Keep the heat of a steel clamping plate, 120 mm across, from the drive and case of a stirrer below it. The space between the plate's underside and the domed steel cover beneath is 4.35 mm. The cover's flat top is about 54 mm across and falls away outside that. Five M4 nuts, 8.1 mm across corners on 9 mm washers, reach 3 mm down from the plate, at the centre and at radius 52 (45°, 135°, 225°, 315°). Ceramic spacers, 7 mm thick, pass at radius 52 (30°, 150°, 270°). An 8 x 18 mm ceramic bush passes at x -44, and two 3 mm sensor tubes at (44, ±5). Nothing presses on the part. Yearly quantity: 10,000.

Ceramic fibre board of a microporous grade, about 0.025 W/mK, insulates best in so thin a space. With 200 K across it, 4 mm of it passes 0.025 × 0.0113 m² × 200 / 0.004 = 14 W.

At 4 mm thick it fills the space but for 0.35 mm, so it is never crushed. It lies loose on the dome. Three 8 mm holes round the 7 mm spacers centre it, so it needs no fastening.

The nuts sink into 10 mm holes. A 10 mm slot clears the bush and a 9 mm slot the sensor tubes. The board is weak, so the webs are 3 mm or more and the holes are cut before the outline, while the sheet still holds the disc.

CAD program (OpenSCAD, mm):

```openscad
// Insulating disc. Keeps the clamping plate's heat from the case. It lies on the steel cover's dome, and the spacers centre it.

$fn = 180;

function polar(r, angle) = [r * cos(angle), r * sin(angle)];

STACK_D = 120;
DISC_T = 4;
WASHER_D = 9;
STUD_R = 52;
SPACER_D = 7;
STUDS = [for (angle = [30, 150, 270]) polar(STUD_R, angle)]; // the ceramic spacers
CLAMPS = concat([[0, 0]], [for (angle = [45:90:315]) polar(STUD_R, angle)]); // the M4 nuts under the clamping plate
FEED_R = 44;
FEED_PITCH = 10;
FEED_SLOT = 9;
BUSH_W = 8;
LEADS = [for (side = [1, -1]) [-FEED_R, side * FEED_PITCH / 2]];
SENSORS = [for (side = [1, -1]) [FEED_R, side * FEED_PITCH / 2]];

module holes(d, places) {
    for (p = places)
        translate(p) circle(d = d);
}

module slot(width, ends) {
    hull() holes(width, ends);
}

linear_extrude(DISC_T)
    difference() {
        circle(d = STACK_D);
        holes(WASHER_D + 1, CLAMPS);
        holes(SPACER_D + 1, STUDS);
        slot(FEED_SLOT, SENSORS);
        slot(BUSH_W + 2, LEADS);
    }
```
